Needed: the gear on the shaft of a 1.5 kW servo motor that swings a robot's turret. 300 a year.

Distances run from the motor's flange face along its shaft.

- Shaft: 22 mm, from a 26 mm shoulder at 9 mm to its end at 44.5 mm, with an M6 thread in the end. Key 6 by 6 by 30 mm, standing 2.5 mm out of the shaft.
- It drives a wheel of 95 teeth, module 1.5, 20°, hardened, whose axis is 93 mm away. The wheel's teeth lie from 31 to 45 mm.
- Motor and gear are lowered together into a bore of 50 mm, 55.5 mm deep, open toward the wheel. The end screw's head and washers need 10 mm of that depth.
- Peak torque 22 N m, reversing, at 3000 rpm, in grease.
- The gear may not creep along the shaft.

With 93 mm between axes and 95 teeth opposite, 29 teeth remain. Their tips measure 46.5 mm, which passes the 50 mm bore with 1.75 mm all round.

The teeth run from 29 to 45 mm, 2 mm past the wheel on the motor's side, so a wheel that sits a little nearer the motor loses no contact. At 45 mm both end level, so one that sits 0.5 mm farther off loses 0.5 of its 14 mm, under 4%, which the teeth can spare. Below the teeth a 36 mm hub reaches down to the shaft's shoulder. It is thinner than the tooth roots at 39.75 mm, so the hob runs out freely, and it still leaves nearly 4 mm of wall over the keyway.

The gear ends half a millimetre beyond the shaft. A washer under the end screw therefore presses on the gear and clamps it to the shoulder.

22 N m puts 2000 N on the key, about 33 MPa on its side. The wheel is hard, so the pinion, which turns three times as often, must be too: 16MnCr5, hobbed, broached, case-hardened, then ground in the bore.

The part in CadQuery (millimetres):

```python
"""J1 pinion."""

import math
import cadquery as cq

MODULE, PRESSURE_ANGLE, BACKLASH = 1.5, 20, 0.08

teeth, bore = 29, 22
face = (29, 45)  # from, to; z as on the motor
hub = (36, 9, 29)  # diameter, from, to
key_width, key_height, key_depth = 6, 6, 3.5


def polar(r, angle):
    return r * math.cos(math.radians(angle)), r * math.sin(math.radians(angle))


def half_gap(teeth, r):
    """Half the angle between two involute teeth at that radius."""
    pitch, involute = MODULE * teeth / 2, lambda a: math.tan(a) - a
    angle = math.radians(PRESSURE_ANGLE)
    return math.degrees(math.pi / 2 / teeth + BACKLASH / 2 / pitch + involute(math.acos(min(pitch * math.cos(angle) / r, 1))) - involute(angle))


def spur_radii(teeth):
    """Root, start of the flank, pitch and tip."""
    return [MODULE * (teeth / 2 + k) for k in (-1.25, -0.95, 0, 1)]


root, start, pitch, tip = spur_radii(teeth)
r, z0, z1 = bore / 2, hub[1], face[1]

# The turned blank, bored
blank = (
    cq.Workplane("XZ")
    .polyline([
        (r + 0.3, z0),
        (hub[0] / 2, z0),
        (hub[0] / 2, face[0]),
        (tip, face[0]),
        (tip, z1),
        (r + 0.3, z1),
        (r, z1 - 0.3),
        (r, z0 + 0.3),
    ])
    .close()
    .revolve(360, (0, 0, 0), (0, 1, 0))
)

# The gaps between the teeth
down, up = ([polar(r, side * half_gap(teeth, r)) for r in (start, pitch, tip + 0.2)] for side in (-1, 1))
gap = (
    cq.Workplane("XY", origin=(0, 0, face[0]))
    .moveTo(*down[2])
    .threePointArc(down[1], down[0])
    .threePointArc((root, 0), up[0])
    .threePointArc(up[1], up[2])
    .lineTo(tip + 1, 0)
    .close()
    .extrude(face[1] - face[0])
)
gaps = (
    cq.Workplane("XY")
    .polarArray(0, 180 / teeth, 360, teeth)
    .eachpoint(lambda loc: gap.val().moved(loc))
)

keyway_top = bore / 2 - key_depth + key_height + 0.3
keyway = cq.Workplane("XY", origin=(0, 0, z0)).box(keyway_top, key_width, z1 - z0, centered=(False, True, False))

result = blank.cut(gaps).cut(keyway)
```
